Close the belly of a folding quadcopter, trap its rear arms and latch its battery; 100,000 a year. In mm, nose −y, ground z 0: the frame's rim is at z 7.6, and 1.7 × 5 screws go up into bosses at (±12.8, −39.2), (±16.6, 20.2) and (±16.2, 43.5), whose ends are at z 9, 15.1 and 7.6. Each rear arm has a 10.4 barrel at (±21.6, 37.3), z 7.8–15.1, with a 7.15 bore from below and two 0.65 detent grooves. It must hold open with about 0.2 N·m, and landings push up on its foot 73 mm out. The battery, 27.6 wide with its underside at z 7.7, slides in from the tail. A bar under it, 1.3 deep, has a square face toward the tail at y 44.4. Drivers must reach screws above at (±10, 40.5) and (±8, −39). A warm video module sits over y −30. At rest, stay above z 3.

Three jobs need springs or bearings, and one ABS moulding with a 0.9 mm floor supplies them all.

The latch is a tongue cut free in the floor, 12 mm wide and 1.2 thick, running from y 31 to a tab behind the tail. Its square hook overlaps the battery's bar by 1.2 mm, so a pull can't cam it open; pressing the tab down does.

A 7 mm boss enters each arm's barrel. Landing loads would bend the thin floor there, so a web joins the boss to the rim and to the nearest screw well.

Beside each boss a 7 mm high tongue springs into the barrel's grooves, with 0.22 mm of preload and a 50° flank for the open arm. Its root is tied to the tall middle screw well. Windows under the tongues let the mould form them without slides.

Low rails carry the battery. Slots cool the video module and battery, and four 3.6 mm holes admit the driver.

The part in CadQuery (millimetres):

```python
"""Lower shell."""

import math
import cadquery as cq

WALL, PLATE, DRAFT, PLAY, RUNNING, SLIT = 0.9, 1, 0.8, 0.1, 0.15, 1
BODY_CLEAR = 1.9
REAR_HINGE = (21.6, 37.3)
REAR_Z = 5
NECK_LOW = 2.8
BARREL_D = 10.4
PIVOT_D = 7
PIVOT_HEIGHT = 2.4
PIVOT_SHOULDER = 9
TONGUE_LENGTH, TONGUE_ROOT, TONGUE_TIP, TONGUE_HEIGHT, TONGUE_END, TONGUE_MARGIN = 13, 3, 1.5, 7, 1.1, 0.5
DETENT_DEPTH, DETENT_PRELOAD, NOSE_LAND, NOSE_LEAD, GENTLE_FLANK = 0.65, 0.22, 0.6, 0.5, 40
REAR_HEADING, REAR_FLANK = 180, 50  # the nose's heading from the hinge, and its steep flank
BELLY_Z = 5
RIM_Z = 7.6
FRAME_FRONT = -44.3
BELLY = [(18.4, FRAME_FRONT, 2.5), (19.7, -5), (19.7, 26), (26, 31.5, 5), (27.7, 40, 5), (22.5, 45.3), (16.4, 47.4), (0, 52, 45)]
BELLY_SCREWS = [(12.8, -39.2, 1.4), (16.6, 20.2, 7.5), (16.2, 43.5, 0)]  # x, y, and how far the boss is raised
DECK_SCREW = (10, 40.5)
TRAY_SCREW = (8, -39)
VIDEO_Y = -30.5
BATTERY_HALF = 13.8
BATTERY_FRONT = -12.5
BATTERY_LOW = 7.7
BATTERY_MID = 13.2
LATCH_ROOT, LATCH_Y, LATCH_END, LATCH_HALF, LATCH_THICK = 31, 44.5, 56, 6, 1.2
LATCH_LAND = 0.6
LATCH_RAMP = 30


def both(half):
    """A symmetric outline from its half."""
    return [*half, *[(-p[0], *p[1:]) for p in reversed(half) if p[0] > 0]]


def sided(points, side):
    return [(side * p[0], *p[1:]) for p in points]


def pairs(*points):
    return [(side * x, *rest) for x, *rest in points for side in (1, -1)]


def box(x0, x1, y0, y1, r=0):
    return [(x, y, r) for x, y in ((x0, y0), (x1, y0), (x1, y1), (x0, y1))]


def polar(centre, radius, angle):
    return centre[0] + radius * math.cos(math.radians(angle)), centre[1] + radius * math.sin(math.radians(angle))


def anticlockwise(points):
    area = sum(a[0] * b[1] - a[1] * b[0] for a, b in zip(points, points[1:] + points[:1]))
    return points if area > 0 else points[::-1]


def corners(points):
    """Each corner, anticlockwise, with its radius and the directions into and out of it."""
    points = anticlockwise(points)
    for a, p, b in zip(points[-1:] + points, points, points[1:] + points[:1]):
        u = cq.Vector(p[0] - a[0], p[1] - a[1]).normalized()
        v = cq.Vector(b[0] - p[0], b[1] - p[1]).normalized()
        yield cq.Vector(p[0], p[1]), p[2] if len(p) > 2 else 0, u, v


def inset(points, by):
    """The outline moved inward."""
    moved = []
    for p, r, u, v in corners(points):
        shift = cq.Vector(-u.y - v.y, u.x + v.x) * (by / (1 + u.dot(v)))
        radius = max(r - math.copysign(1, u.cross(v).z) * by, 0.3) if r else 0
        moved.append((p.x + shift.x, p.y + shift.y, radius))
    return moved


def outline(points, plane="XY", origin=(0, 0, 0)):
    """A closed wire through the points, rounded where they give a radius."""
    path = cq.Workplane(plane, origin=origin)
    for i, (p, r, u, v) in enumerate(corners(points)):
        half = u.getAngle(v) / 2
        start = p - u * (r * math.tan(half))
        path = path.lineTo(start.x, start.y) if i else path.moveTo(start.x, start.y)
        if r:
            middle = p + (v - u).normalized() * (r / math.cos(half) - r)
            end = p + v * (r * math.tan(half))
            path = path.threePointArc((middle.x, middle.y), (end.x, end.y))
    return path.close()


def lean(height, draft=DRAFT):
    return abs(height) * math.tan(math.radians(draft))


def ruled(points0, z0, points1, z1):
    """A solid with straight flanks from one outline to another."""
    wires = [outline(points, origin=(0, 0, z)).val() for points, z in ((points0, z0), (points1, z1))]
    return cq.Workplane(obj=cq.Solid.makeLoft(wires, True))


def prism(points, z0, z1, draft=DRAFT):
    """The outline at z0, drawn to z1 and narrowing by the draft."""
    if draft:
        return ruled(points, z0, inset(points, lean(z1 - z0, draft)), z1)
    return outline(points, origin=(0, 0, z0)).extrude(z1 - z0)


def across(points, half=90):
    """A side view, drawn through both ways."""
    return outline(points, "YZ", (-half, 0, 0)).extrude(2 * half)


def turned(profile, at=(0, 0)):
    """A half section (radius, z), revolved about an upright axis."""
    return outline(profile, "YZ", (*at, 0)).revolve(360, (0, 0, 0), (0, 1, 0))


def post(at, d, z0, z1, draft=DRAFT):
    """A round boss, or the hole of a core pin: d at z0, narrowing toward z1."""
    return turned([(0, z0), (d / 2, z0), (d / 2 - lean(z1 - z0, draft), z1), (0, z1)], at)


def about(centre, heading, points):
    """An outline given along a heading and to its left."""
    return [(*polar(polar(centre, u, heading), v, heading + 90), *rest) for u, v, *rest in points]


NOSE_TIP = BARREL_D / 2 - DETENT_DEPTH - DETENT_PRELOAD
NOSE = [  # a detent's nose about its hinge, with its land at the radius NOSE_TIP
    (NOSE_TIP, NOSE_LAND / 2),
    (NOSE_TIP + 1, NOSE_LAND / 2 + 1 / math.tan(math.radians(REAR_FLANK))),
    (NOSE_TIP + 1, -NOSE_LAND / 2 - 1 / math.tan(math.radians(GENTLE_FLANK))),
    (NOSE_TIP, -NOSE_LAND / 2),
]


def tongue_place(side, points):
    return sided(about(REAR_HINGE, REAR_HEADING, points), side)


def tongue_outline(heel=0.0):
    """The root lies on the line of the holding force; the heel goes on into what carries it."""
    face, line = BARREL_D / 2 - PLAY, (BARREL_D - DETENT_DEPTH) / 2 + PLAY
    end = min(v for _, v in NOSE) - PLAY
    root = [(line + way * TONGUE_ROOT / 2, TONGUE_LENGTH) for way in (-1, 1)]
    return [(face, end), (face, TONGUE_END), root[0], *[(u, v + heel) for u, v in root if heel], root[1], (face + TONGUE_TIP, end)]


def tongue_window(side):
    (_, end), _, (inner, root), _, (back, _) = tongue_outline()
    near = NOSE_TIP - PLAY
    return tongue_place(side, [(near, end - TONGUE_MARGIN), (near, TONGUE_LENGTH / 2), (inner - PLAY, root), (back + TONGUE_MARGIN, root), (back + TONGUE_MARGIN, end - TONGUE_MARGIN)])


def detent_tongue(body, side, floor, low, heel):
    """A spring tongue over a window in the floor. Its nose lifts by 0.9 under 12 N, and holds the open arm with about 0.2 N m"""
    top = low + TONGUE_HEIGHT
    nose = tongue_place(side, NOSE)
    nose_top = tongue_place(side, [(max(u, NOSE_TIP + NOSE_LEAD), v) for u, v in NOSE])
    return (
        body.cut(prism(tongue_window(side), floor - 2 * PLATE, low, 0))
        .union(prism(tongue_place(side, tongue_outline(heel)), low, top, 0.6))
        .union(prism(tongue_place(side, tongue_outline(heel)[2:6]), floor, low, 0))
        .union(prism(nose, low, top - NOSE_LEAD, 0))
        .union(ruled(nose, top - NOSE_LEAD, nose_top, top))  # the lead-in for the barrel
    )


def pivot_boss(at, floor, shoulder):
    """The boss that enters an arm's barrel from below"""
    r, top = PIVOT_D / 2, shoulder + PIVOT_HEIGHT
    return turned([(0, floor), (PIVOT_SHOULDER / 2 + 0.1, floor), (PIVOT_SHOULDER / 2, shoulder), (r, shoulder), (r - lean(PIVOT_HEIGHT, 0.6), top - 0.4), (r - 0.4, top), (0, top)], at)


REAR_SHOULDER = REAR_Z + NECK_LOW - PLAY
REAR_TONGUE_Z = REAR_SHOULDER + 0.4
REAR_HEEL = 3.5
BELLY_LAND, BELLY_BEVEL, BELLY_DRAFT, BELLY_SEAT, WELL_D, DRIVER_HOLE = 0.9, 33, 25, 6.5, 3.4, 3.6
BELLY_SIDE = [(-50, BELLY_Z + 1.7), (-14, BELLY_Z), (60, BELLY_Z), (60, 30), (-50, 30)]  # the belly rises toward the nose
BELLY_VENTS = [(VIDEO_Y + 2, 15, 7, 4.4), (-6, 22, 5, 4.4), (16.5, 18, 5, 4.4), (6, 16, 2, 30.4)]  # each row's middle, length, count and pitch
PIVOT_WEB = [(14.5, 39), (21, 39), (21, 47), (16.2, 47), (14.5, 44)]  # joins a rear pivot to the rim and to the screw's well beside it
LATCH_SLOT = box(-LATCH_HALF - SLIT, LATCH_HALF + SLIT, LATCH_ROOT, LATCH_END + SLIT)


def catch(y, way, base, crest, half):
    """A bar across the battery's way: a square face at y, and a ramp toward way."""
    run = lean(crest - base, 90 - LATCH_RAMP)
    return across([(y, base), (y + way * (LATCH_LAND + run), base), (y + way * LATCH_LAND, crest), (y, crest)], half)


def belly_room(wall):
    room = prism(inset(both(BELLY), wall + 0.2), RIM_Z, BELLY_Z + wall, BELLY_DRAFT)
    return room.intersect(across(inset(BELLY_SIDE, wall)))


floor, latch_top = BELLY_Z + WALL, BELLY_Z + LATCH_THICK
webs = (
    prism(PIVOT_WEB, floor, RIM_Z - PLAY)
    .union(prism(sided(PIVOT_WEB, -1), floor, RIM_Z - PLAY))
    .intersect(belly_room(WALL / 2))
)
shell = (
    prism(both(BELLY), RIM_Z, RIM_Z - BELLY_LAND, 0)
    .union(prism(both(BELLY), RIM_Z - BELLY_LAND, BELLY_Z, BELLY_BEVEL))
    .cut(belly_room(WALL))
    .union(webs)
)
for side in (1, -1):
    at = (side * REAR_HINGE[0], REAR_HINGE[1])
    shell = shell.union(pivot_boss(at, floor, REAR_SHOULDER))
    shell = shell.cut(post(at, PIVOT_D - 2.4, floor, RIM_Z + 4, -DRAFT))
    shell = detent_tongue(shell, side, floor, REAR_TONGUE_Z, REAR_HEEL)
    shell = shell.union(prism(sided(box(12, 19, BELLY_SCREWS[1][1], REAR_HINGE[1] - TONGUE_LENGTH), side), floor, RIM_Z - PLAY, 0))  # ties the tongue's root to rail and rim
    shell = shell.union(prism(sided(box(11.6, 12.6, BATTERY_FRONT, 38), side), floor, BATTERY_LOW - 0.05))  # the battery's rails and guides
    shell = shell.union(prism(sided(box(BATTERY_HALF + RUNNING, BATTERY_HALF + 1.3, -10, -5), side), floor, BATTERY_MID + 3))
    shell = shell.union(prism(sided(box(16.2, 17.3, -34, -24), side), floor, RIM_Z + 1.2))  # lips that locate the shell
shell = shell.union(prism(box(-8, 8, FRAME_FRONT + 1.1, FRAME_FRONT + 2.2), floor, RIM_Z + 1.2))
for *at, lift in pairs(*BELLY_SCREWS):  # the middle pair stands tall, and carries the rear tongues
    shell = (
        shell.union(post(at, WELL_D + 2 * WALL, RIM_Z + lift, floor, -0.6))
        .cut(post(at, WELL_D, BELLY_SEAT + lift, BELLY_Z, -0.6))
        .cut(post(at, BODY_CLEAR, BELLY_SEAT + lift, RIM_Z + lift, 0))
    )
shell = shell.intersect(across(BELLY_SIDE))

shell = shell.cut(prism(LATCH_SLOT, BELLY_Z, RIM_Z, 0))
for y, length, count, pitch in BELLY_VENTS:  # under the video module and the battery
    vents = cq.Workplane("XY", origin=(0, y, BELLY_Z)).rarray(pitch, 1, count, 1).slot2D(length, 3.2, 90).extrude(RIM_Z - BELLY_Z)
    shell = shell.cut(vents)
shell = shell.cut(  # with the battery out, a driver reaches the top cover's screws
    cq.Workplane("XY", origin=(0, 0, BELLY_Z))
    .pushPoints(pairs(DECK_SCREW, TRAY_SCREW))
    .circle(DRIVER_HOLE / 2)
    .extrude(RIM_Z - BELLY_Z)
)

# the battery's latch: its square hook holds until about 1 N presses the tab behind the tail down
latch = [(-LATCH_HALF, LATCH_ROOT - 2), (LATCH_HALF, LATCH_ROOT - 2), (LATCH_HALF, LATCH_END, 3), (-LATCH_HALF, LATCH_END, 3)]
shell = shell.union(prism(latch, BELLY_Z, latch_top, 0))
shell = shell.union(catch(LATCH_Y, 1, latch_top, BATTERY_LOW - PLAY, LATCH_HALF - 1.2))

result = shell
```
